This piece links a mini bike pump's rod to its folding handle. Heights count down from the face that meets the 22 mm end cap: the 8 mm rod enters 12 mm and is crossed by a 2.5 mm pin at 5.5 mm; the handle's 4 mm rivet lies 7 mm beside the rod's axis, at 34 mm when locked open and 35 mm while clicking over, pushed up by a 4 mm rubber ball centred at 37.45 mm and 0.6 mm beyond it. The handle's slot is 15 mm wide and, when open, offers a stop face 1.4 mm beyond the rivet, from 5.2 mm above it upwards, and a 40° flank that rises outwards from 9.3 mm below and 0.3 mm beyond it. A palm pushes with 250 N in line with the rod, which mustn't fold the handle; 200,000 a year, used outdoors.

The push acts 7 mm from the rivet and tries to fold the handle, so the lock must get firmer with load. A tooth under the eye reaches 9.3 mm below the rivet and matches the handle's 40° flank. Without friction it holds a push up to 9.3 × tan 40° − 0.3 = 7.5 mm off, just enough. Further out it depends on friction.

The rivet's hole is a slot with 1 mm of travel, so the tooth can climb out when the handle is folded. A pocket 3.8 mm wide grips the rubber ball. A lug above the eye meets the handle's stop face, and the eye is 14.4 mm wide in the 15 mm slot.

The top is a 20 mm flange that lands on the end cap. The rod bottoms in its socket, so the pin carries only the pull. I mould it in glass-filled nylon for stiffness, with recesses and a cored stem to thin the heavy sections.

CAD program (CadQuery, mm):

```python
"""Neck."""

import math
import cadquery as cq

ROD_D = 8
SOCKET_D, SOCKET_MOUTH, SOCKET_L = ROD_D + 0.05, ROD_D + 0.3, 12  # the rod's socket, drafted
CROSS_D = 2.5
CROSS_Z = 5.5
NECK = [(-2, -9.9, 9.9, 9.9, 2), (-7.5, -7.4, 7.5, 7.4, 2), (-12.5, -5.3, 6, 5.6, 2.2), (-17.5, -3.5, 5.3, 4.4, 2.6),
        (-22.5, -2.3, 5.8, 4, 3.2), (-27.5, -1.1, 7.2, 4, 3.5), (-35, 3.5, 10.4, 4, 3.5)]
NECK_D, PIVOT_X, PIVOT_DROP, RECESS_D, RECESS_AT = 20, 7, 34, 4.8, (1.9, -24.3)
SHIELD_W, SHIELD_L, SHIELD_X, SHIELD_H = 10, 16, 0.7, 0.8
EYE_D = 8.4
EYE_HALF = 7.2
RIVET_D = 4
STOP_TOP = 6.5
TOOTH_L, TOOTH_HALF, TOOTH_TIP, FLANK, CLICK = 9.3, 4.6, 0.3, 40, 1
DETENT_BALL, DETENT_AT = 4, (0.6, -3.45)  # a rubber ball under the rivet is its spring
SLOT_END = 1.4


def pair(feature):
    """A feature and its twin on the far side."""
    return feature.mirror("XZ", union=True)


def drafted(profile, length, taper):
    """A closed outline drawn out along its workplane's normal, narrowing by the taper angle."""
    start = profile.val()
    end = start.offset2D(-length * math.tan(math.radians(taper)), "intersection")[0]
    return cq.Workplane(obj=cq.Solid.makeLoft([start, end.translate(profile.plane.zDir * length)]))


def turned(*points):
    """A profile of (radius, z), revolved about Z."""
    return cq.Workplane("XZ").polyline(points).close().revolve(360, (0, 0, 0), (0, 1, 0))


def ovals(rows):
    """A smooth body through oval sections along Z."""
    turns = [math.radians(a) for a in range(95, 455, 10)]
    sections = []
    for z, x0, x1, half, n in rows:
        bulge = lambda v: math.copysign(abs(v) ** (2 / n), v)
        points = [((x0 + x1 + (x1 - x0) * bulge(math.cos(t))) / 2, half * bulge(math.sin(t))) for t in turns]
        sections.append(cq.Workplane("XY", origin=(0, 0, z)).spline(points, periodic=True, makeWire=True).val())
    return cq.Workplane(obj=cq.Solid.makeLoft(sections))


def neck_hollow():  # the pocket for the detent's ball, and a slot that cores the stem above it
    x, z = DETENT_AT
    pocket = drafted(
        cq.Workplane("ZY", origin=(PIVOT_X + x + DETENT_BALL / 2, 0, z - PIVOT_DROP))
        .rect(DETENT_BALL - 2 * 1.4, DETENT_BALL - 0.2 - 2 * 1.4)
        .offset2D(1.4),
        10, -0.5)
    slot = drafted(cq.Workplane("ZY", origin=(PIVOT_X - 3.8, 0, -PIVOT_DROP)).slot2D(6, 2), 6, -0.5)
    return pocket.union(slot)


def neck_socket():
    return turned((0, 0), (SOCKET_MOUTH / 2, 0), (SOCKET_D / 2, -SOCKET_L), (2, -SOCKET_L), (1.6, -19), (0, -19))


def neck_pin_hole():
    return cq.Workplane("YZ", origin=(-NECK_D / 2, 0, -CROSS_Z)).circle(CROSS_D / 2).extrude(NECK_D, taper=-0.6)


shield = (
    ovals([(z, x0 + 0.5, x1 - 0.5, half + SHIELD_H, n) for z, x0, x1, half, n in NECK])
    .intersect(
        cq.Workplane("XZ", origin=(SHIELD_X, NECK_D, -2.4))
        .ellipseArc(SHIELD_W / 2, SHIELD_L, 180, 360, startAtCurrent=False)
        .close()
        .extrude(2 * NECK_D)
    )
    .intersect(cq.Workplane("XY").circle(NECK_D / 2 - 0.2).extrude(2 * PIVOT_DROP, both=True))
)

r = EYE_D / 2
heel = (r - TOOTH_TIP) * math.tan(math.radians(FLANK)) - TOOTH_L
eye = pair(  # its chamfers clear the round floor of the handle's slot
    drafted(
        cq.Workplane("XZ", origin=(PIVOT_X, 0, -PIVOT_DROP - CLICK / 2)).slot2D(CLICK + EYE_D, EYE_D, 90),
        EYE_HALF, 0.6)
    .faces("<Y")
    .edges()
    .chamfer(1.2)
)
stop_lug = pair(
    drafted(
        cq.Workplane("XZ", origin=(PIVOT_X + SLOT_END, 0, STOP_TOP - PIVOT_DROP))
        .center(-3.6 / 2, -4.5 / 2)
        .rect(3.6, 4.5),
        EYE_HALF, 0.6)
)
tooth = pair(
    drafted(
        cq.Workplane("XZ", origin=(PIVOT_X, 0, -PIVOT_DROP))
        .polyline([(-r - 3.3, 4.5), (-r, heel), (-TOOTH_TIP, -TOOTH_L), (TOOTH_TIP, -TOOTH_L), (r, heel), (r - 0.3, 1),
                   (-1, 4.5)])
        .close(),
        TOOTH_HALF, 0.6)
)
rivet_slot = (  # lets the tooth climb the handle's flank
    cq.Workplane("XZ", origin=(PIVOT_X, 0, -PIVOT_DROP - CLICK / 2))
    .slot2D(CLICK + RIVET_D + 0.25, RIVET_D + 0.25, 90)
    .extrude(EYE_HALF, both=True)
)
recesses = pair(
    cq.Workplane("XZ").workplane(offset=2).center(*RECESS_AT).circle(RECESS_D / 2).extrude(5, taper=-1)
)

neck = (
    cq.Workplane("XY")
    .circle(NECK_D / 2)
    .extrude(-2.5)
    .faces(">Z")
    .edges()
    .fillet(1)
    .union(ovals(NECK).add(shield).add(eye))
    .union(stop_lug)
    .union(tooth)
    .cut(rivet_slot)
    .cut(recesses)
    .cut(neck_hollow())
    .cut(neck_socket())
    .cut(neck_pin_hole())
)

result = neck
```
